Design the cover that keeps rain, spray and rotor wash off the electronics in the nose of a spraying quadcopter and fairs the flanks of its tank and battery, 3,000 a year. From a datum on the ground under the rotors' middle (x to the tail, z up, in mm), it is screwed with M3 to a bulkhead top at z = 345 (x −174, y ±61), to brackets at z = 217 (x −290 and −150, about 137 and 149 out) and to posts that end at y = ±132 (x 100, z 244). Four 38 mm arms leave at z = 226 on lines through (−525, ±525) at 55° to the centre line and (525, ±525) at 35°; radio boxes reach z = 326 within y ±60 just ahead of x = −143; and tank and battery, which fill x −137 to 203 within y ±106, must lift straight up past the fitted cover.

The cover carries no load beyond wind, but it has a large curved skin, and 3,000 a year pays for one mould. PC-ABS with a 2.5 mm wall is tough enough for field handling.

It is a hood over the nose that runs back into two side wings. The opening between them is at least 218 mm wide, 3 mm or more clear of the tank on each side, and it runs out through the tail. The hood's roof runs back to x = −140 over its whole width, which covers the bulkhead's upright sheet at x = −143.5 and stays 3 mm clear of the tank. A roof that stopped at x = −163 for y 70 to 109 on each side would end 19.5 mm short of the sheet and let rain in. The skirt leans out by 6°, which also serves as mould draft. The notches for the arms are open at the bottom, so the cover lifts off without touching an arm. The nose-side edge of both front notches passes close to the front brackets' screws, so its foot (z = 166) is 24 mm off the arm's axis, against 32 mm at the rear notches; that leaves 3.9 mm of skin beside the hole and a gap of 3.5 mm beside the arm. With 32 mm here too, only 0.7 mm of skin would be left beside each hole, and the 5.7 mm head would overhang the edge.

Two screws sit in wells in the hood's roof, on 2 mm floors that rest on the bulkhead. The six side holes are drilled after moulding, which saves slides in the tool. Creases along the roof's edges, shoulder and waist stiffen the thin skin.

The part in CadQuery (millimetres):

```python
"""Canopy."""

import math
import cadquery as cq

SIDES = (-1, 1)  # left, right; the nose points to -x
CLEAR = {2.2: 2.5, 2.5: 2.9, 2.9: 3.3, 3: 3.4, 4: 4.5, 4.2: 4.6, 5: 5.5}  # clearance holes by screw
ROTOR_XY = 525
ARM_Z = 226
FRONT_HEADING, REAR_HEADING = 125, 35
FRONT_ROOT, REAR_ROOT = 565, 816  # the arms' inner ends, along the arm from the rotor axis
CANOPY = [
    (-376, 254, 66, 251, 82, 246, 86, 240, 90, 234),
    (-373, 276, 68, 272, 86, 264, 90, 255, 94, 247),
    (-368, 287, 70, 283, 90, 273, 94, 262, 98, 253),
    (-358, 294, 73, 290, 96, 279, 100, 266, 105, 255),
    (-315, 311, 74, 307, 107, 295, 115, 271, 127, 255),
    (-260, 334, 74, 330, 111, 312, 122, 277, 144, 256),
    (-215, 349, 74, 345, 113, 323, 124, 281, 148, 258),
    (-170, 358, 73, 355, 115, 332, 125, 283, 148, 260),
    (-143, 358, 72, 355, 116, 332, 125, 284, 147, 261),
    (-113, 328, 72, 326, 117, 315, 126, 282, 145, 261),
    (-70, 286, 72, 285, 119, 281, 132, 273, 143, 261),
    (0, 285, 72, 284, 119, 281, 131, 274, 139, 262),
    (100, 285, 72, 284, 118, 281, 127, 275, 133, 264),
    (150, 285, 72, 284, 116, 281, 124, 276, 130, 266),
    (171, 282, 72, 281, 111, 278, 118, 273, 123, 265),
    (181, 274, 72, 273, 94, 271, 99, 267, 103, 261),
]
CANOPY_WALL, CANOPY_BASE, SKIRT_LEAN, CANOPY_SECTIONS = 2.5, 176, 6, 44
CANOPY_BLENDS = [(0.03, 0.06), (0.16, 0.25), (0.5, 0.42), (0.5, 0.14)]  # share of the facet before and after each crease
CANOPY_HEM = [(-390, 273), (-300, 211, 60), (-205, 183, 12), (-52, 207), (60, 229), (165, 250, 15), (190, 268)]
CANOPY_OPENING = [(200, 109), (-140, 109, 5)]  # the roof ends behind the bulkhead's sheet
ARM_NOTCH = [(32, -60), (22, 23, 21), (-22, 23, 21), (-32, -60)]
FRONT_NOTCH = [(63, -60), (24, -5, 16), *ARM_NOTCH[1:3], (-24, -60)]  # steeper toward the nose, clear of the bracket's screw
ROUNDEL_X, ROUNDEL_D, ROUNDEL_Z = -152, 44, 358.8
TOP_SCREWS, TOP_SCREW_Z = [(-174, s * 61) for s in SIDES], 347
SKIRT_SCREW_X = (-290, -150)
SKIRT_SCREW_Z = 217
WING_SCREW_X = 100
WING_SCREW_Z = 244
BULKHEAD_TOP = 345


def tan(degrees):
    return math.tan(math.radians(degrees))


def both_sides(half):
    """A whole outline from its half at +y, which runs from tail to nose."""
    return half + [(x, -y, *r) for x, y, *r in reversed(half)]


def outline(workplane, points):
    """A closed wire from corners (u, v) or (u, v, radius), the first one sharp."""
    wire = workplane.moveTo(*points[0])
    for before, here, after in zip(points, points[1:], points[2:] + points[:1]):
        if len(here) == 2:
            wire = wire.lineTo(*here)
            continue
        at, radius = cq.Vector(*here[:2]), here[2]
        back = (cq.Vector(*before[:2]) - at).normalized()
        on = (cq.Vector(*after[:2]) - at).normalized()
        half = back.getAngle(on) / 2
        run = radius / math.tan(half)
        start, end = at + back * run, at + on * run
        middle = at + (back + on).normalized() * (radius / math.sin(half) - radius)
        wire = wire.lineTo(start.x, start.y).threePointArc((middle.x, middle.y), (end.x, end.y))
    return wire.close()


def cone(x, y, d, start, end, draft):
    """A round boss or hole, d across at start and narrowing toward end by the draft angle."""
    length = abs(end - start)
    return cq.Workplane(
        cq.Solid.makeCone(d / 2, d / 2 - length * tan(draft), length, cq.Vector(x, y, start), cq.Vector(0, 0, end - start))
    )


def canopy_rows():
    """The canopy's rows at even steps, on curves that never overshoot the given ones."""
    steps = [math.hypot(b[0] - a[0], max(abs(v - u) for u, v in zip(a[1:], b[1:]))) ** 0.7 for a, b in zip(CANOPY, CANOPY[1:])]
    rates = [[(v - u) / h for u, v in zip(a, b)] for a, b, h in zip(CANOPY, CANOPY[1:], steps)]
    slopes = [rates[0], *([2 * p * q / (p + q) if p * q > 0 else 0 for p, q in zip(a, b)] for a, b in zip(rates, rates[1:])), rates[-1]]
    starts, rows = [sum(steps[:n]) for n in range(len(steps) + 1)], []
    for i in range(CANOPY_SECTIONS):
        s = starts[-1] * i / (CANOPY_SECTIONS - 1)
        k = max(n for n in range(len(steps)) if starts[n] <= s)
        t, h = (s - starts[k]) / steps[k], steps[k]
        rows.append([
            (1 + 2 * t) * (1 - t) ** 2 * a + t * (1 - t) ** 2 * h * p + t * t * (3 - 2 * t) * b + t * t * (t - 1) * h * q
            for a, b, p, q in zip(CANOPY[k], CANOPY[k + 1], slopes[k], slopes[k + 1])
        ])
    return rows


def canopy_creases(row):
    """Crown, panel edge, shoulder, waist, hip and foot of the skirt at one row."""
    x, crown, *rest = row
    points = [cq.Vector(x, 0, 2 * crown - rest[1]), *(cq.Vector(x, y, z) for y, z in zip(rest[::2], rest[1::2]))]
    return points + [cq.Vector(x, points[-1].y + (points[-1].z - CANOPY_BASE) * tan(SKIRT_LEAN), CANOPY_BASE)]


CREASES = [canopy_creases(row) for row in canopy_rows()]


def canopy_body(wall=0):
    """The canopy's outer body, or with a wall the room inside it."""
    net, sections = CREASES, []
    for k, points in enumerate(net):
        if wall:
            moved = []
            for j, at in enumerate(points):
                run = net[min(k + 1, len(net) - 1)][j] - net[max(k - 1, 0)][j]
                facets = [points[n + 1] - points[n] for n in (max(j - 1, 0), min(j, len(points) - 2))]
                first, second = (run.cross(facet).normalized() for facet in facets)
                moved.append(at - (first + second) * (wall / (1 + first.dot(second))))
            points = [
                cq.Vector(moved[2].x if k in (0, len(net) - 1) else p.x, p.y * (j > 0), p.z - wall * (j == 5))
                for j, p in enumerate(moved)
            ]
        blends = [
            (at + (before - at) * share[0], at, at + (after - at) * share[1])
            for before, at, after, share in zip(points, points[1:], points[2:], CANOPY_BLENDS)
        ]
        right = [span for blend, after in zip(blends, [b[0] for b in blends[1:]] + points[-1:]) for span in (blend, (blend[2], after))]
        left = [[cq.Vector(p.x, -p.y, p.z) for p in reversed(span)] for span in reversed(right)]
        spans = [*left, (left[-1][-1], points[0], right[0][0]), *right, (right[-1][-1], left[0][0])]
        sections.append(cq.Wire.assembleEdges([cq.Edge.makeBezier(list(span)) for span in spans]))
    return cq.Workplane(cq.Solid.makeLoft(sections))


def skirt_seat(x, z, side):
    """A plane on the outside of the canopy's skirt, its normal pointing out."""
    feet = [points[-1] for points in CREASES]
    a, b = next((a, b) for a, b in zip(feet, feet[1:]) if a.x <= x < b.x)
    slope = (b.y - a.y) / (b.x - a.x)
    y = a.y + slope * (x - a.x) - (z - CANOPY_BASE) * tan(SKIRT_LEAN)
    normal = cq.Vector(-slope, side, 0).normalized() + cq.Vector(0, 0, tan(SKIRT_LEAN))
    return cq.Plane(origin=(x, side * y, z), normal=normal)


SKIRT_SEATS = [skirt_seat(x, SKIRT_SCREW_Z, s) for x in SKIRT_SCREW_X for s in SIDES]
WING_SEATS = [cq.Plane(origin=skirt_seat(WING_SCREW_X, WING_SCREW_Z, s).origin, normal=(0, s, 0)) for s in SIDES]


def canopy_cutouts():
    """What lies below the hem, the opening for tank and battery, and the four notches for the arms."""
    hem = CANOPY_HEM + [(CANOPY_HEM[-1][0], CANOPY_BASE - 10), (CANOPY_HEM[0][0], CANOPY_BASE - 10)]
    cutouts = outline(cq.Workplane("XZ"), hem).extrude(200, both=True)

    (tail, side), (front, _, radius) = CANOPY_OPENING
    top, bottom = 365, CANOPY_BASE - 8
    rims = []
    for z in (top, bottom):
        by = (top - z) * tan(0.6)
        half = [(tail + by, side + by), (front - by, side + by, radius + by)]
        rims.append(outline(cq.Workplane("XY", origin=(0, 0, z)), both_sides(half)).val())
    cutouts = cutouts.union(cq.Workplane(cq.Solid.makeLoft(rims, True)))

    for shape, x, heading, root in ((FRONT_NOTCH, -1, FRONT_HEADING, FRONT_ROOT), (ARM_NOTCH, 1, -REAR_HEADING, REAR_ROOT)):
        notch = (
            outline(cq.Workplane("YZ", origin=(65 - root, 0, 0)), shape)
            .extrude(195)
            .rotate((0, 0, 0), (0, 0, 1), -abs(heading))
            .translate((x * ROTOR_XY, -ROTOR_XY, ARM_Z))
        )
        cutouts = cutouts.union(notch).union(notch.mirror("XZ"))
    return cutouts


def canopy_outside():
    outside = canopy_body().union(cone(ROUNDEL_X, 0, ROUNDEL_D, ROUNDEL_Z, ROUNDEL_Z - 2.4, -30))
    for x, y in TOP_SCREWS:
        outside = outside.cut(cone(x, y, 6.6, TOP_SCREW_Z, ROUNDEL_Z, -1.5))
    return outside


def canopy_room():
    room = canopy_body(CANOPY_WALL)
    for x, y in TOP_SCREWS:
        room = room.cut(cone(x, y, 10.4, BULKHEAD_TOP, ROUNDEL_Z, -1.5))
    holes = (
        cq.Workplane("XY", origin=(0, 0, BULKHEAD_TOP - 1))
        .pushPoints(TOP_SCREWS)
        .circle(CLEAR[3] / 2)
        .extrude(TOP_SCREW_Z - BULKHEAD_TOP + 1)
    )
    return room.union(holes)


canopy = canopy_outside().cut(canopy_cutouts()).cut(canopy_room())
for seat in SKIRT_SEATS + WING_SEATS:
    canopy = canopy.cut(cq.Workplane(seat).workplane(offset=-6).circle(CLEAR[3] / 2).extrude(8))

result = canopy
```
